Light sheet-metal parts in a robot, an electronics shelf and two cable ducts, stand above the chassis on pillars. Eight pillars a robot make 4,000 a year.

The chassis offers milled pads, each with an M8 thread 16.5 mm deep in cast aluminium. The cutter clears 26 mm square at each; under the ducts metal fills that square, but under the shelf it is only a rib 16 mm wide. Taking the pad as datum, the underside of the sheet lies at 110 mm. Sheets are 2 or 3 mm thick and are held by M5 x 12 screws from above, through 5.5 mm holes.

Loads are small: at most a kilogram or so on each pillar, plus the tug of cables. The fitter works from above, between other units, and must be able to tighten the pillar with an ordinary spanner.

A spanner and a fixed length suggest hexagon bar. I use 17 mm across flats in aluminium 6061, which needs no plating indoors and drops into an automatic lathe: both ends are turned and the flats stay as drawn.

The lower end is an M8 stud 14 mm long, turned on the bar itself, so there is no loose screw. Next to the shoulder it is relieved to 6 mm over 3 mm; the thread can run out there, and the hexagon seats flat on the pad. The hexagon's corners span under 20 mm, so it stays within the 26 mm that are milled. On the shelf's ribs it overhangs by up to 2 mm a side, but still bears on 4 mm of metal on either side of the thread, which is ample for a kilogram.

The upper end has an M5 thread 12 mm deep. Through a 2 mm sheet the screw reaches 10 mm into it, so it never bottoms.

CAD program (CadQuery, mm):

```python
"""Shelf pillar."""

import math
import cadquery as cq

PAD_LEVEL = 60
SHELF_Z = 170
PILLAR_HEX = 17
PILLAR_STUD = 14
PITCH = {3: 0.5, 4: 0.7, 5: 0.8, 6: 1, 8: 1.25, 10: 1.5}
CORE = {3: 2.5, 4: 3.3, 5: 4.2, 6: 5, 8: 6.8, 10: 8.5}
DRILL_POINT = 140


def tan(angle):
    return math.tan(math.radians(angle))


def turned(points):
    """A solid of revolution about Z through (radius, z) points."""
    return cq.Workplane("XZ").polyline(points).close().revolve(360, (0, 0, 0), (0, 1, 0))


def drilled_depth(size, depth):
    """To the point of the tap drill, under a thread of this depth."""
    return depth + 2 * PITCH[size] + CORE[size] / 2 / tan(DRILL_POINT / 2)


def tapped_hole(size, depth):
    """The cutter for a blind tapped hole, down from the origin."""
    core = CORE[size] / 2
    return turned([(0, 0), (size / 2, 0), (size / 2, -depth), (core, -depth), (core, -depth - 2 * PITCH[size]), (0, -drilled_depth(size, depth))])


SHORT_PILLAR = SHELF_Z - PAD_LEVEL
length = SHORT_PILLAR

result = (
    cq.Workplane("XY")
    .polygon(6, PILLAR_HEX / math.cos(math.radians(30)))
    .extrude(length)
    .union(turned([(0, 0), (3, 0), (3, -3), (4, -3), (4, 1 - PILLAR_STUD), (3, -PILLAR_STUD), (0, -PILLAR_STUD)]))
    .cut(tapped_hole(5, 12).translate((0, 0, length)))
)
```
